- Job: the inner end of a folding arm on a facade-washing quadcopter. It joins the arm tube to the hinge and carries the latch lever.
- Datum: x runs outward from the stop face, z up from the arm's axis.
- Arm tube: 50 mm outside, 47 inside, starting at x = 4. Cables need a 46 mm way through.
- Root block: its 55 mm round end face meets yours at x = 0.
- Hinge: 8 mm pin across the arm at x = -11, z = -33, in two bushes 10 mm outside and 10 long. The space between the brake plates is 21 mm. The fork's floor, 7.8 mm above the pin, must stop the arm at 90 degrees down.
- Lever: 4 mm pivot pin at x = 70, z = 33.5; groove 12.4 mm wide, roof at z = 40. Its rest pin, 4 mm, lands at x = 9, z = 32. A 6 mm spring stands at x = 80 from z = 28.
- Load: 360 N upward at x = 626, which puts 3.9 kN on the hinge pin.
- Outdoors, in spray and detergent. 800 a year.

Tube socket, top rib and hinge tongue all run along the arm, so one 6061 extrusion gives the section and milling cuts the side shape. 800 a year can carry the die.

The 55 mm barrel leaves about 2.5 mm of wall round the tube, which stops on a ledge at x = 4. A 1.6 mm slit underneath and an M4 pinch screw clamp it; four 4 mm rivets, in holes at the sides, stop it from turning or creeping out.

The tongue is 21 mm wide. Its bushes bear 3,900 / (2 × 8 × 10) = 24 MPa. Behind them 2.8 mm of metal remains, sheared at 3,900 / (2 × 2.8 × 21) = 33 MPa. Fillets of 5 mm lead the pull into the barrel. The tongue's back face lies 7.8 mm from the pin, so it meets the fork's floor at 90 degrees.

The rib is 12 mm wide to fit the lever's groove. It is cut down between the pivot and a pad at z = 30 for the rest pin, and ends in a pocket for the spring.

The part in build123d (millimetres):

```python
"""Arm sleeve."""

import math
from collections import namedtuple
from build123d import *

FIT = 0.05  # play of a tube in its socket; the tubes are bought ground to h9
LEAD_IN = 0.5
PIPE_D = 9.73  # G 1/8, ISO 228
PITCH = {2.5: 0.45, 3: 0.5, 4: 0.7, 5: 0.8, 6: 1, 8: 1, PIPE_D: 0.907, 10: 1, 12: 1.5}  # from M8 up, fine pitches
CLEAR = {2.5: 2.9, 3: 3.4, 4: 4.5, 6: 6.6}
RIVET_HOLE = 4.1
SLEEVE_D, SLEEVE_L, SLEEVE_BORE, SLEEVE_STOP = 55, 74, 46, 4
HINGE_X = -11
HINGE_Z = -33
EYE_R = 7.5
HEEL_L = 13  # the heel's lever about the pin
EYE_LOW = HINGE_Z - HEEL_L
TONGUE_W = 21
HEEL = EYE_R + 0.3  # the tongue's heel meets the floor of the fork at the end of the fold
BUSH_D = 10
BUSH_SUNK = 0.3
RIB_W, RIB_TOP, KEEL_Z, KEEL_R = 12, 39, -31, 5  # the keel's fillets lead the pin's pull into the sleeve's wall
RIB_LOW = 28
REST = (9, 32)
LATCH = (70, 33.5)
PIN_D = 4
PIN_GRIP = 0.03
SPRING_X = 80
SPRING_D = 6
SPRING_L = 13
SEAT_END, SEAT_LOW = 84.5, 26
PINCH, SLIT, SLIT_SAW = (65, -32.5), 1.6, 63
SLIT_FROM = (50, -49)  # where the saw stops
SLEEVE_RIVETS = (13, 49)
TUBE_D = 50
X, Y, Z = Vector(1, 0, 0), Vector(0, 1, 0), Vector(0, 0, 1)


def outline(points):
    """A face through corners (x, y), or (x, y, radius) where the corner is rounded."""
    face = Face(Wire.make_polygon([p[:2] for p in points]))
    for x, y, r in (p for p in points if len(p) == 3):
        face = face.fillet_2d(r, [min(face.vertices(), key=lambda v: math.hypot(v.X - x, v.Y - y))])
    return face if face.normal_at().Z > 0 else -face


def window(x0, x1, y0, y1, r=0):
    return outline([(x, y, r) if r else (x, y) for x, y in ((x0, y0), (x1, y0), (x1, y1), (x0, y1))])


def block(x0, x1, y0, y1, z0, z1):
    return Solid.make_box(x1 - x0, y1 - y0, z1 - z0, Plane((x0, y0, z0)))


def rod(at, along, d, length):
    return Solid.make_cylinder(d / 2, length, Plane(at, z_dir=along))


Hole = namedtuple("Hole", "at along d depth tap thread through reamed", defaults=(0, 0, True, False))


def plain(at, along, d, depth, through=True):
    return Hole(Vector(at), along, d, depth, through=through)


def reamed(at, along, d, depth):
    return Hole(Vector(at), along, d, depth, reamed=True)


def tapped(at, along, m, thread, through=False):
    core = round(m - PITCH[m] + 0.001, 1 if m > 3 else 2)
    return Hole(Vector(at), along, core, thread if through else thread + 3 * PITCH[m], m, thread, through)


def lead_in(at, along, d, size=LEAD_IN):
    """What the chamfer takes out of a bore's mouth."""
    return Solid.make_cone(d / 2 + size, d / 2 - 0.1, size + 0.1, Plane(at, z_dir=along))


def drilled(holes):
    """What the drills and taps take out."""
    return [rod(h.at, h.along, d, depth) for h in holes for d, depth in ((h.d, h.depth), (h.tap, h.thread)) if d and not (h.tap and h.through and d == h.d)]


SLEEVE_PINS = [reamed((LATCH[0], RIB_W / 2, LATCH[1]), -Y, PIN_D - PIN_GRIP, RIB_W), reamed((HINGE_X, TONGUE_W / 2, HINGE_Z), -Y, BUSH_D, TONGUE_W)]
SLEEVE_PINCH = [plain((PINCH[0], -TONGUE_W / 2, PINCH[1]), Y, CLEAR[4], TONGUE_W / 2), tapped((PINCH[0], TONGUE_W / 2, PINCH[1]), -Y, 4, (TONGUE_W - SLIT) / 2, True)]
SLEEVE_HOLES = [plain((x, s * SLEEVE_D / 2, 0), -s * Y, RIVET_HOLE, 4) for s in (1, -1) for x in SLEEVE_RIVETS]
SPRING_POCKET = [plain((SPRING_X, 0, RIB_LOW), Z, SPRING_D + 0.6, SPRING_L, False)]


def sleeve_section():
    with BuildSketch() as section:
        Circle(SLEEVE_D / 2)
        add(window(-RIB_W / 2, RIB_W / 2, 0, RIB_TOP + 0.5))
        add(window(-TONGUE_W / 2, TONGUE_W / 2, EYE_LOW - 0.5, 0))
        fillet([v for v in section.vertices() if -SLEEVE_D / 2 < v.Y < -SLEEVE_D / 4], KEEL_R)
        Circle(SLEEVE_BORE / 2, mode=Mode.SUBTRACT)
    return section.sketch


def sleeve_side():
    heel, lug, pad = HINGE_X - HEEL, PINCH[1] - 6, REST[1] - PIN_D / 2
    return outline([(heel, EYE_LOW), (HINGE_X - 2, EYE_LOW, 6), (10, KEEL_Z, 8), (36, KEEL_Z, 8), (PINCH[0] - 6, lug, 10), (SLEEVE_L, lug, 5), (SLEEVE_L, SEAT_LOW), (SEAT_END, SEAT_LOW),
                    (SEAT_END, 31), (LATCH[0] + 2.5, RIB_TOP, 4), (LATCH[0] - 4, RIB_TOP, 4), (LATCH[0] - 11, RIB_LOW, 6), (REST[0] + 12, RIB_LOW, 6), (REST[0] + 6, pad), (0, pad),
                    (0, HINGE_Z + EYE_R), (heel, HINGE_Z + EYE_R, EYE_R)])


with BuildPart() as sleeve:
    with BuildSketch(Plane.YZ):
        add(sleeve_section())
    extrude(amount=SEAT_END, both=True)
    with BuildSketch(Plane.XZ):
        add(sleeve_side())
    extrude(amount=SLEEVE_D, both=True, mode=Mode.INTERSECT)
    add([block(SLEEVE_L, SEAT_END, y, y + 10, 0, RIB_TOP) for y in (RIB_W / 2, -RIB_W / 2 - 10)], mode=Mode.SUBTRACT)  # the spring's seat is as narrow as the rib
    add([block(-SEAT_END, 0, y, y + 10, EYE_LOW, 0) for y in (TONGUE_W / 2, -TONGUE_W / 2 - 10)], mode=Mode.SUBTRACT)  # the tongue's flanks are flat
    add(rod((SLEEVE_STOP, 0, 0), X, TUBE_D + FIT, SLEEVE_L), mode=Mode.SUBTRACT)
    with BuildSketch(Plane.XZ):
        with Locations((SLIT_FROM[0] + 30, SLIT_FROM[1])):
            SlotCenterToCenter(60, SLIT_SAW)
    extrude(amount=SLIT / 2, both=True, mode=Mode.SUBTRACT)
    add(drilled(SLEEVE_PINS + SLEEVE_PINCH + SLEEVE_HOLES + SPRING_POCKET), mode=Mode.SUBTRACT)
    add([lead_in((HINGE_X, s * TONGUE_W / 2, HINGE_Z), -s * Y, BUSH_D, BUSH_SUNK) for s in (1, -1)], mode=Mode.SUBTRACT)

result = sleeve.part
```
